The one driven wheel of a tow tractor needs a tread on its cast iron rim, which is 210 mm across and 75 mm wide. The axle runs 125 mm over the floor, and a gear case hangs 131 mm above the axle. The wheel carries 4.6 kN at 7 km/h on smooth concrete, passes on up to 400 Nm when the brake grips, and is often turned by 90° on the spot. It must grip well and can't go flat. 400 tractors are built a year.

Grip and freedom from punctures point to solid natural rubber, cured straight onto the primed rim in a split mould. A pressed-on band could creep under the brake. 400 Nm is 3,200 N at the floor, and it enters through the footprint alone: squashed by about 3 mm, the tyre stands on some 54 x 59 mm, or 3,200 mm². The bond above it sees about 1 MPa in shear, and a sound bond of rubber to iron holds about 5 MPa.

The axle's height asks for 250 mm outside, which makes the tread 20 mm thick and leaves 6 mm to the gear case. The crown is flat, to spread the load and wear evenly. Turning on the spot drags hardest at the edges, so each shoulder is set in by 3 mm and rounded by 6 mm; about 59 mm of flat tread remain. The same slope of the flanks, 3 mm in 20, lets the tyre out of the mould.

CAD program (FreeCAD, mm):

```python
"""Drive tyre. The wheel's axle is z, and z = 0 is the middle of its width."""

import FreeCAD as App
import Part
from FreeCAD import Vector

WHEEL_D, WHEEL_W, WHEEL_RIM = 250, 75, 210

diameter = WHEEL_D
width = WHEEL_W
rim = WHEEL_RIM

# The half section (radius, height) of the band
section = Part.makePolygon([
    Vector(rim / 2, 0, -width / 2),
    Vector(diameter / 2, 0, 3 - width / 2),
    Vector(diameter / 2, 0, width / 2 - 3),
    Vector(rim / 2, 0, width / 2),
    Vector(rim / 2, 0, -width / 2),
])
band = Part.Face(section).revolve(Vector(0, 0, 0), Vector(0, 0, 1), 360)

# Round both shoulders of the tread
shoulders = [e for e in band.Edges
             if isinstance(e.Curve, Part.Circle) and abs(e.Curve.Radius - diameter / 2) < 1e-6]
band = band.makeFillet(6, shoulders)

result = band
Part.show(result)
```
